Design the rotor of a pool robot's circulation pump. It stands in an upright tube of 65.4 mm bore and must lift 16 m³ of water an hour against about 5 kPa at 2,850 rpm, turning left as seen from above. The motor can give 0.3 N m, part of which its seals use. The 8 mm stainless shaft steps down to 6 mm, and from there 20 mm carry a flat that leaves 5 mm; its end is tapped M3. The water has passed a 0.1 mm filter but is chlorinated and carries fine grit. The rotor must come off for service. 20,000 a year.

At half a metre of head and this flow, an axial rotor is the right kind. Three blades on a 13 mm hub reach 62 mm, which leaves about 1.7 mm to the tube for runout and grit.

The blades twist from about 46 degrees near the hub to 16 at the tip, and their chord grows outward to about 40 mm. Seen from above they never overlap, so a plain two-part injection mould makes them without slides; its parting follows the edges of each blade.

They are 1.8 mm thick. The pressure puts 14 N on the rotor, 5 N a blade. Only about 10.5 mm of the 15 mm chord at the root meet the round hub, as its corners stand free, so with the water's drag the root is bent to about 14 MPa. Glass-filled PP bears that, stays stiff in water and does not mind chlorine.

The bore is a D that takes the torque on the shaft's flat. It fits closely for only 3 mm at the top and widens below, so it moulds and slides on easily. A 2.5 mm roof rests on the shaft's end, where an M3 screw holds it.

The model, in CadQuery:

```python
"""Pump propeller. z = 0 is where the shaft's flat begins. Turning left as seen from above, it throws the water up."""

import math
import cadquery as cq

WALL = 2.5  # the roof over the shaft's end
DRAFT = 0.6
SMALL_CLEAR = 3.4
SEAT = 3  # how long a lightly loaded moulded seat runs without draft
PUMP_END = 6
PUMP_FLAT = 5
PROP_GRIP = 20
PROP_D = 62
PROP_HUB = 13
PROP_PITCH = 62
BLADES = 3


def taper(length, draft=DRAFT):
    return abs(length) * math.tan(math.radians(draft))


def d_bore(d, flat, top, mouth):
    """A seat at the top, and a drafted lead-in below it. The flat is toward +x."""
    x, z = flat - d / 2, top - SEAT
    seat = (
        cq.Workplane("XY", origin=(0, 0, z))
        .circle(d / 2)
        .extrude(SEAT)
        .cut(cq.Workplane("XY", origin=(x, 0, z)).box(d, 2 * d, SEAT, centered=(False, True, False)))
    )

    grow = taper(z - mouth)
    cone = cq.Solid.makeCone(d / 2, d / 2 + grow, z - mouth, cq.Vector(0, 0, z), cq.Vector(0, 0, -1))
    beyond_flat = cq.Solid.makeLoft(
        [
            cq.Wire.makePolygon(
                [cq.Vector(u, v, w) for u, v in ((x + t, t - d), (d - t, t - d), (d - t, d - t), (x + t, d - t))],
                close=True,
            )
            for w, t in ((z, 0), (mouth, grow))
        ],
        True,
    )
    lead_in = cq.Workplane(obj=cone).cut(cq.Workplane(obj=beyond_flat))
    return seat, lead_in


def blade_chords():
    """At each radius: the half chord's run and rise, and half the upright thickness. The 4 mm added to the radius flatten the blade: its pitch grows from about 38 mm at the hub to 55 at the tip."""
    for r, chord in ((5.5, 15), (12, 23), (20, 33), (PROP_D / 2 + 1, 42)):
        angle = math.atan2(PROP_PITCH, 2 * math.pi * (r + 4))
        yield r, chord / 2 * math.cos(angle), chord / 2 * math.sin(angle), 0.9 / math.cos(angle)


mid = PROP_GRIP / 2 + 1
sections = [
    cq.Wire.makePolygon(
        [
            cq.Vector(r, -run, mid + rise - t),
            cq.Vector(r, run, mid - rise - t),
            cq.Vector(r, run, mid - rise + t),
            cq.Vector(r, -run, mid + rise + t),
        ],
        close=True,
    )
    for r, run, rise, t in blade_chords()
]
blade = cq.Workplane(obj=cq.Solid.makeLoft(sections)).intersect(
    cq.Workplane("XY", origin=(0, 0, -5)).circle(PROP_D / 2).extrude(35)
)
blades = cq.Workplane("XY").newObject(
    [blade.val().moved(cq.Location(cq.Vector(0, 0, 0), cq.Vector(0, 0, 1), 360 / BLADES * k)) for k in range(BLADES)]
)

hub = (
    cq.Workplane(cq.Plane((0, 0, 0), (0, -1, 0), (-1, 0, 0)))
    .polyline(
        [
            (0, 0),
            (PROP_HUB / 2, 0),
            (PROP_HUB / 2 + 0.15, mid),
            (PROP_HUB / 2, PROP_GRIP + WALL),
            (0, PROP_GRIP + WALL),
        ]
    )
    .close()
    .revolve(360, (0, 0, 0), (0, 1, 0))
    .edges(">Z")
    .fillet(1.5)
)

seat, lead_in = d_bore(PUMP_END + 0.06, PUMP_FLAT + 0.06, PROP_GRIP, 0)
propeller = (
    hub.union(blades)
    .cut(lead_in)
    .cut(seat)
    .cut(cq.Workplane("XY", origin=(0, 0, PROP_GRIP)).circle(SMALL_CLEAR / 2).extrude(10))
)

result = propeller
```
